Blade for a three-blade propeller that drives an airship at 15 to 19 m/s through air of 0.14 kg/m³. The propeller takes 8.5 kW at 600 rpm and gives about 310 N, while its shaft may swing at 10°/s. Seen from behind the ship, it turns clockwise. Efficiency matters most, because the night's energy is fixed. Six a year, from a shop with woodworking machines but no composites.

The root is clamped between two flat plates, 40 mm apart and square to the shaft. Each blade gets four M8 screws, at 88 and 144 mm from the shaft's axis and 22 mm to either side. The plates end at 160 mm. A boss of 28 mm radius fills the centre, and the neighbouring blades stand at 120°. It must bear sun, frost and -60 °C.

Thin air asks for a large, slow disc, so the tip is at 2,150 mm. Chord falls from 310 to 90 mm and pitch from 37° to 15°, following the rise in speed along the blade.

Spruce is light and strong along its grain. The blade weighs about 3.5 kg, and at 600 rpm it pulls with 3.5 × 0.86 × 62.8² = 12 kN. The root is an 80 × 40 mm tenon. Across two screw holes about 2,500 mm² remain: 5 MPa from the pull, about 8 MPa from thrust and 5 MPa when the shaft swings.

Wood splits ahead of a bolt, so the tenon starts at 32 mm. That puts 56 mm, seven screw diameters, behind the first pair and between the pairs.

A glued-up plank is carved from both sides. It lies at 24° pitch, about midway through the twist, which keeps the plank thin. Paint keeps moisture out.

The part in CadQuery (millimetres):

```python
"""Blade."""

from math import cos, radians, sin
import cadquery as cq

TENON_FROM, TENON_TO, TENON_W, TENON_T, TENON_BOLTS, TENON_BOLT_Y, TENON_HOLE = 32, 164, 80, 40, (88, 144), 22, 8.2
BLADE = [(390, 250, 39, 37), (640, 310, 33, 32), (890, 310, 28, 27.5), (1140, 282, 23, 23.5), (1390, 243, 19, 20.5), (1640, 199, 15, 18), (1890, 150, 12, 16), (2150, 90, 8, 15)]
BLADE_LIE = 24  # the pitch angle of the plane that the blade is carved in

TENON_SPOTS = [(r, side * TENON_BOLT_Y) for r in TENON_BOLTS for side in (-1, 1)]
BLADE_POINTS = 24  # of the control polygon round each section


def outline_in(points):
    """Back and face: the spline inside a closed control polygon, with a slight crease at the tail. It is straight where four points are in line."""
    half, points = BLADE_POINTS // 2, points[-1:] + points + points[:2]
    knots = [(before + here * 4 + after) / 6 for before, here, after in zip(points, points[1:], points[2:])]
    ways = [(after - before) / 2 for before, after in zip(points, points[2:])]
    crease = knots[0] - points[1]
    ways[0], ways[-1] = ways[0] + crease / 2, ways[-1] - crease / 2
    return cq.Wire.assembleEdges([cq.Edge.makeSpline(knots[k:k + half + 1], [ways[k], ways[k + half]], parameters=list(range(half + 1)), scale=False) for k in (0, half)])


def blade_section(radius, chord, thickness, pitch):
    """An aerofoil from its tail, in the blade's own frame: x outward, y along the chord of the plane that it is carved in."""
    points = []
    for k in range(BLADE_POINTS):
        turn = radians(360 * k / BLADE_POINTS)
        back = (1 + cos(turn)) / 2
        half = sin(turn) * (thickness * 0.62 * (1 - 0.8 * back) + 1)
        points.append(cq.Vector(radius, (back - 0.4) * chord, half - 0.12 * chord * back * (1 - back)))
    return outline_in(points).rotate(cq.Vector(0, 0, 0), cq.Vector(1, 0, 0), pitch - BLADE_LIE)


def tenon_section(radius):
    """A rectangle with soft corners, which lies square to the shaft."""
    quarter = [(1, 0), (1, 0.5), (1, 1), (0.8, 1), (0.55, 1), (0.27, 1), (0, 1)]
    half = quarter[:-1] + [(-y, z) for y, z in quarter[:0:-1]]
    points = [cq.Vector(radius, side * y * TENON_W / 2, side * z * TENON_T / 2) for side in (1, -1) for y, z in half]
    return outline_in(points).rotate(cq.Vector(0, 0, 0), cq.Vector(1, 0, 0), -BLADE_LIE)


root, sections = tenon_section(TENON_TO), [blade_section(*row) for row in BLADE]
holes = (
    cq.Workplane("XY")
    .transformed(rotate=(-BLADE_LIE, 0, 0))
    .pushPoints(TENON_SPOTS)
    .circle(TENON_HOLE / 2)
    .extrude(TENON_T / 2 + 1, both=True)
)
blade = (
    cq.Workplane(obj=cq.Solid.makeLoft(sections))
    .union(cq.Workplane(obj=cq.Solid.makeLoft([root, sections[0]])))
    .union(cq.Workplane(obj=cq.Solid.extrudeLinear(root, [], cq.Vector(TENON_FROM - TENON_TO, 0, 0))))
    .cut(holes)
)

result = blade
```
